Water must be kept out of a motor's power plug, to IP65. X runs along the motor from the line of the plug's two screws, Y across it.
- Seat: a flat flange, X -9.85 to 2.25 and 14.1 mm wide.
- Plug shell above: its recess is 12.3 x 14.3 mm round that flange, and hard stops hold it 1.2 mm off the seat.
- Opening in the shell: 11.4 mm wide from X -8.5 to -3.9, narrowing to 5.2 mm from X -1.8 to 0.4. It must stay free for contacts and wires.
- Screws: in 3.1 mm round nuts at X 0, Y ±5.6, which rise through the gasket's level. Their threads are not sealed.
- The plug is taken off now and then.
- 30,000 a year.

The screws leak, so the sealing line has to pass between them and the opening. The space there is narrow, and I share it out: the opening is cut 0.3 mm larger than the shell's, and the nuts get 0.1 mm of room all round. That leaves a land of 1.05 mm at its narrowest, beside the nuts and along the sides.

At the nuts I cut notches that run out to the edge. A hole round a nut would reach 7.25 mm from the middle and the flange ends at 7.05 mm, so there is no room for closed holes. A notch alone would leave a horn on the nut's +X side, only 0.6 mm wide and running out to a point. It would seal nothing, and it could tear, or fold over the nut and hold the plug up. So on the +X side of the nuts' middle I cut away all that lies beyond Y ±4.5. That leaves a blunt end about 1 mm wide beside each notch, and takes nothing from the 1.05 mm land between nut and opening.

The gasket is NBR, 1.5 mm thick. The stops close the gap to 1.2 mm, so it is squeezed by 20% however hard the screws are turned. Elsewhere the outline matches the flange and has 0.1 mm of play in the shell's recess. Though it is flat and of one thickness, it can't be cut on a steel-rule die: the rule is about 0.7 mm thick, so on both sides of a 1.05 mm land it would leave only some 0.35 mm of board to hold it. The gasket is compression-moulded instead, in a mould with many cavities, which 30,000 a year will pay for.

The model, in build123d:

```python
"""Power plug gasket."""

from build123d import *

GASKET_PLAY = 0.1
PLUG_GASKET_T = 1.5
PLUG_LIP = 0.85
POWER_REAR = -10.8
POWER_W = 16
POWER_SCREW_Y = 5.6
POWER_CONTACTS = (-6.2, 3, 9.8)  # the insert: middle, long, wide
SHROUD_WALL = 0.6
SHROUD_PLAY = 0.05
POWER_FLANGE_END, NUT_D = 3.2, 3.1  # the power socket carries the gasket's seat and both nuts, so that no joint or screw passes the seal
CORE_WAY_D = 4.6
CORE_WAY_X = (-1.8, 0.4)
POWER_FOOT = (POWER_REAR, POWER_FLANGE_END, POWER_W, 2.2)  # from, to, wide, corner


def foot_outline(x0, x1, width, corner, inset):
    with BuildSketch() as outline:
        with Locations(((x0 + x1) / 2, 0)):
            RectangleRounded(x1 - x0 - 2 * inset, width - 2 * inset, corner - inset)
    return outline.sketch


def shroud_size(contacts, play=0):
    return [size + 2 * (SHROUD_PLAY + SHROUD_WALL + play) for size in contacts[1:]]


CHAMBER_L, CHAMBER_W = shroud_size(POWER_CONTACTS, 0.15)
CHAMBER_X = (POWER_CONTACTS[0] - CHAMBER_L / 2, POWER_CONTACTS[0] + CHAMBER_L / 2)


def power_opening(grow=0):
    """Inside the power plug's gasket: wide round the socket, so that all four cores leave straight, and narrow between the screws."""
    side = [*((x, CHAMBER_W / 2) for x in CHAMBER_X), *((x, CORE_WAY_D / 2 + 0.3) for x in CORE_WAY_X)]
    with BuildSketch() as opening:
        Polygon(*[(x, -y) for x, y in side], *side[::-1], align=None)
        fillet(opening.vertices(), 0.5)
        if grow:
            offset(amount=grow)
    return opening.sketch


foot = POWER_FOOT
opening = power_opening(0.3)
screw_y = POWER_SCREW_Y
screw_room = NUT_D + 2 * GASKET_PLAY
horn_y = 4.5  # beyond this, a notch would leave only a thin horn on the nut's +X side

with BuildPart() as gasket:
    with BuildSketch():
        add(foot_outline(*foot, PLUG_LIP + GASKET_PLAY))
        add(opening, mode=Mode.SUBTRACT)
        with Locations((0, screw_y + 3), (0, -screw_y - 3)):
            SlotCenterToCenter(6, screw_room, rotation=90, mode=Mode.SUBTRACT)
        with Locations((0, horn_y + 3), (0, -horn_y - 3)):
            Rectangle(6, 6, align=(Align.MIN, Align.CENTER), mode=Mode.SUBTRACT)
    extrude(amount=PLUG_GASKET_T)

result = gasket.part
```
